- Keeps a loose tray rack from rolling round inside a cylindrical steam chamber.
- Datum: the chamber's axis, and its front panel.
- Chamber bore: 358 mm.
- The rack has two frames of 6 mm rod, at 35 and 537 mm behind the panel. Each rests on the bore with its lower corners. A corner bends round a point 120 mm to the side of the axis and 99.7 mm below it, with a centre-line radius of 20 mm.
- The piece sits on the bore just below a corner. Girth joints lie at 50 and 550 mm and must not be bridged.
- Load: about 25 N when the packs all lie to one side.
- Steam to 134 °C, wiped by hand. The rack lifts out without tools.
- Quantity: 1,200 a year.

All this needs is a small bump that the rack's corner runs against. A length of 6 mm stainless rod, sawn and tumbled, laid along the chamber and welded down, gives that without a sharp edge for the cleaning hand.

With a 6 mm diameter the rod sits in the wedge between bore and rack, about 0.5 mm from the corner. The rack then drops in freely and can hardly turn before it touches. Because the rack rests on the bore and not on these pieces, 25 N is all they take, and a short weld carries it easily.

Each piece is 20 mm long and centred on its frame, so the frame may stand 7 mm to either side and still be caught. Centred at 35 and 537 mm, the pieces end at 45 and 547 mm, so they cross neither joint. The rear ones set the length: a joint's weld bead is about 4 mm wide and reaches 2 mm to either side, so theirs starts at 548 mm and they stop 1 mm clear of it. At 24 mm long they would end at 549 mm and run 1 mm into the bead. The short weld goes along a piece's side, not round its end, so that it keeps clear too.

The model, in build123d:

```python
"""Rack lug. Lies under a corner of the rack, so that this can't roll in the bore.

Drawn about its own middle, with z along the chamber.
"""

from build123d import *

CUT = Mode.SUBTRACT
ROD = 6
RACK_LUG_L = 20  # the rear ones end 1 mm clear of the girth joint's weld bead


def rod(d, z0, z1, places=(Pos(),), mode=Mode.ADD):
    with Locations(*(place * Pos(0, 0, (z0 + z1) / 2) for place in places)):
        Cylinder(d / 2, abs(z1 - z0), mode=mode)


outside = ROD
inside = 0
z0 = -RACK_LUG_L / 2
z1 = RACK_LUG_L / 2

with BuildPart() as part:
    rod(outside, z0, z1)
    if inside:
        rod(inside, z0, z1, mode=CUT)

result = part.part
```
